This is the face of a small pump unit: users read two lit digits through it and press six touch keys on it. Take the centre of its bonding plane as datum, z outward, y away from the user.

The housing's frame measures 116.8 x 96.8 (superellipse, exponent 2.9). It has a locating land 111.5 x 91.5, 0.8 high, and a window 86 x 77.

A circuit board, 83 x 74 x 1.6, hangs from your part with its top at z = -4.5. Four 2.2 x 6.5 screws come through it from below at (±33, 28) and (±31, -28). Six sensing springs, 9 mm across, end at z = 2.5, at (±35.5, -11), (±18, -20), (0, -10.5) and (0, -31). The digits' light shield, 53 x 30.2 and centred on (0, 19), ends at z = 2.

Unlit digits should not show. Expect parcel drops. We need 20,000 a year.

Light must pass, but the board must stay hidden, so the material is a smoked clear plastic. I choose polycarbonate over acrylic because it is less brittle in a drop, and mould it in one piece with a 2 mm wall.

The outline is 116 x 96, just inside the frame's edge, and the rim's inner face clears the land by 0.25 mm. The face is domed to 6.5 mm at a radius of 500 mm, which leaves room for the light shield. Its edge is rounded by 2.5 mm.

Touch sensing works through the wall, so the keys need no openings. A dish 13 mm across and 0.3 mm deep lets a finger find each one. Under the dome, a ring at each key gives the spring a flat seat at z = 2.5.

Four bosses reach down to the board. Their 1.8 mm pilots are 6.8 mm deep and stop over 2 mm short of the face.

The model, in build123d:

```python
"""Panel."""

import math
from build123d import *

RIB_DRAFT = 0.5
TOP_OVAL = (58, 48, 2.9)
PANEL_H, PANEL_T, CROWN_R, PANEL_EDGE = 6.5, 2, 500, 2.5
KEYS, KEY_D, KEY_DISH = [(-35.5, -11), (-18, -20), (0, -10.5), (0, -31), (18, -20), (35.5, -11)], 13, 0.3  # a shallow dish marks each printed key
SPRING_D, SPRING_L, SPRING_SEAT = 9, 7, 2.5  # touch springs
PCB = 1.6
DISPLAY_Z = SPRING_SEAT - SPRING_L - PCB
DISPLAY_SCREWS = [(-33, 28), (33, 28), (-31, -28), (31, -28)]


def oval(a, b, n, inset=0):
    """A superellipse: n = 2 is an ellipse, and a larger n is squarer."""
    points = []
    for k in range(24):
        c, s = math.cos(math.radians(120 + 15 * k)), math.sin(math.radians(120 + 15 * k))
        r = (abs(c) ** n + abs(s) ** n) ** (-1 / n)
        points.append(((a - inset) * r * c, (b - inset) * r * s, 0))
    return Face(Wire([Edge.make_spline(points, periodic=True, parameters=list(range(25)))]))


def lofted(faces, ruled=False):
    return Solid.make_loft([face.outer_wire() for face in faces], ruled)


def cone(r0, r1, length, at=Plane.XY):
    return Solid.make_cone(r0, r1, length, at) if r0 != r1 else Solid.make_cylinder(r0, length, at)


def grown(r, length, at, draft=RIB_DRAFT):
    """A boss or a core pin of radius r at its free end, which widens by its draft."""
    return cone(r, r + length * math.tan(math.radians(draft)), length, at)


def crown(drop=0.0):
    """What lies under the panel's domed face, or drop below it."""
    r, rim = CROWN_R - drop, 80
    on = lambda x: (x, 0, PANEL_H - CROWN_R + math.sqrt(r * r - x * x))
    outline = Wire([Edge.make_three_point_arc(on(0), on(rim / 2), on(rim)), *Wire.make_polygon([on(rim), (rim, 0, -20), (0, 0, -20), on(0)], close=False).edges()])
    return Solid.revolve(Face(outline), 360, Axis.Z)


def panel_form(inset=0.0):
    return lofted([Pos(0, 0, -0.2 * inset) * oval(*TOP_OVAL, inset), Pos(0, 0, 10) * oval(*TOP_OVAL, inset + 0.5)], True) & crown(inset)


top = DISPLAY_Z + PCB
with BuildPart() as panel:
    add(panel_form())
    fillet([e for e in panel.edges() if e.length > 50 and e.bounding_box().min.Z > 1 and e.bounding_box().size.Y > 20], PANEL_EDGE)
    add(panel_form(PANEL_T), mode=Mode.SUBTRACT)
    for x, y in KEYS:  # a finger dish on each key, and a seat for its spring
        add(cone(KEY_D / 2, KEY_D / 2, 10, Plane((x, y, 0))) - crown(KEY_DISH), mode=Mode.SUBTRACT)
        seat = cone(SPRING_D / 2 + 0.2, SPRING_D / 2 + 0.3, 5, Plane((x, y, SPRING_SEAT))) - cone(SPRING_D / 2 - 0.9, SPRING_D / 2 - 1, 5, Plane((x, y, SPRING_SEAT)))
        add(seat & crown(PANEL_T / 2))
    for x, y in DISPLAY_SCREWS:
        add(grown(2.3, 12, Plane((x, y, top))) & crown(PANEL_T / 2))
        add(cone(0.9, 0.85, 6.8, Plane((x, y, top))), mode=Mode.SUBTRACT)

result = panel.part
```
